We need the pin on which a stacker's mast tilts by 6° in all, many times a day. There are two in a truck, so 400 a year.

Take distances along the pin from the inner face of the inner lug. The inner lug fills 0 to 20 mm and the outer cheek 88 to 108 mm; both are bored 40 mm. Between them the mast's foot turns on a bronze bush from 27 to 85 mm, bored just over 40 mm. The main bearing length is 27 to 77 mm.

The pin goes in from the inner side and must not stand out beyond the outer cheek. It must not turn in the chassis: the inner lug has an M6 thread 27 mm from the axis. The worst load is 20 kN across the pin. Grease has to reach the bush from the inner side, through an M10 nipple, and a mechanic must be able to pull the pin after years in a dusty hall.

The pin is held at both ends and loaded between. Taken as a point load in mid-bush, 20 kN x 42 x 46 / 88 mm gives 439 N m. At the weakest section, the 38 mm grease groove with its cross hole, that is about 95 MPa. Strength is no problem; wear is. I turn the pin from quenched and tempered 42CrMo4, which is much harder than the bronze, and blacken it.

The shank is 39.94 mm, so it slides into the 40 mm bores. It is 107.5 mm long and ends half a millimetre inside the cheek.

A head 68 mm across and 8 mm thick rests on the inner lug. An M6 screw through it, 27 mm off the axis, stops the pin from turning and from creeping out.

Grease enters an M10 thread in the head, runs down a 6 mm bore and leaves through a 4 mm cross hole. The hole opens into a groove 6 mm wide, 52 mm along, at the middle of the main bearing length. With the nipple out, the same thread takes a puller.

CAD program (FreeCAD, mm):

```python
"""Pivot pin."""

import math
import FreeCAD as App
import Part
from FreeCAD import Vector

Y = Vector(0, 1, 0)
Z = Vector(0, 0, 1)
DRILL_CONE = 1 / math.tan(math.radians(59))  # depth of a drill's point, in radii
PITCH = {3: 0.5, 4: 0.7, 5: 0.8, 6: 1.0, 8: 1.25, 10: 1.5, 12: 1.75, 16: 2.0, 20: 2.5, 22: 1.5}
CLEAR = {3: 3.4, 4: 4.5, 5: 5.5, 6: 6.6, 8: 9, 10: 11, 12: 13.5, 16: 17.5, 20: 22}
SIDE_IN = 443
OUTER_WEB = 362
PIVOT_D = 40
FOOT_T = 50
PIVOT_LUG = 335
PIVOT_KEEPER = 27


def drill(point, along, d, depth):
    return Part.makeCylinder(d / 2, depth, point, along)


def cutter(point, profile):
    return turned(profile).translated(point)


def tap(point, d, depth):
    """Blind tapped holes: the core runs on for three pitches and ends in the drill's point."""
    core, floor = round(d - PITCH[d], 1) / 2, depth + 3 * PITCH[d]
    return cutter(point, [(0, 0), (d / 2, 0), (d / 2, depth), (core, depth), (core, floor), (0, floor + core * DRILL_CONE)])


def turned(profile):
    """A round piece about z, from its half section (r, z)."""
    points = [Vector(r, 0, z) for r, z in profile]
    face = Part.Face(Part.makePolygon(points + points[:1]))
    return face.revolve(Vector(0, 0, 0), Z, 360)


PIVOT_LENGTH, PIVOT_R, PIVOT_HEAD = SIDE_IN - PIVOT_LUG - 0.5, PIVOT_D / 2 - 0.03, 8
GREASE_Z, GREASE_D, GREASE_DEEP, GREASE_CROSS = OUTER_WEB + FOOT_T / 2 - PIVOT_LUG, 6, 64, 4
PIVOT_PIN = [(0, -PIVOT_HEAD), (33, -PIVOT_HEAD), (34, 1 - PIVOT_HEAD), (34, 0), (PIVOT_R, 0), (PIVOT_R, GREASE_Z - 3), (PIVOT_R - 1, GREASE_Z - 3), (PIVOT_R - 1, GREASE_Z + 3),
             (PIVOT_R, GREASE_Z + 3), (PIVOT_R, PIVOT_LENGTH - 1), (PIVOT_R - 1, PIVOT_LENGTH), (0, PIVOT_LENGTH)]
NIPPLE = (10, 16)  # thread and depth for the grease nipple, and for a puller

part = turned(PIVOT_PIN)
part = part.cut(tap(Vector(0, 0, -PIVOT_HEAD), *NIPPLE))
part = part.cut(cutter(Vector(0, 0, -PIVOT_HEAD), [(0, 0), (GREASE_D / 2, 0), (GREASE_D / 2, GREASE_DEEP), (0, GREASE_DEEP + GREASE_D / 2 * DRILL_CONE)]))
part = part.cut(drill(Vector(0, PIVOT_R, GREASE_Z), -Y, GREASE_CROSS, PIVOT_R))
part = part.cut(drill(Vector(PIVOT_KEEPER, 0, -PIVOT_HEAD), Z, CLEAR[6], PIVOT_HEAD))

result = part.removeSplitter()
Part.show(result)
```
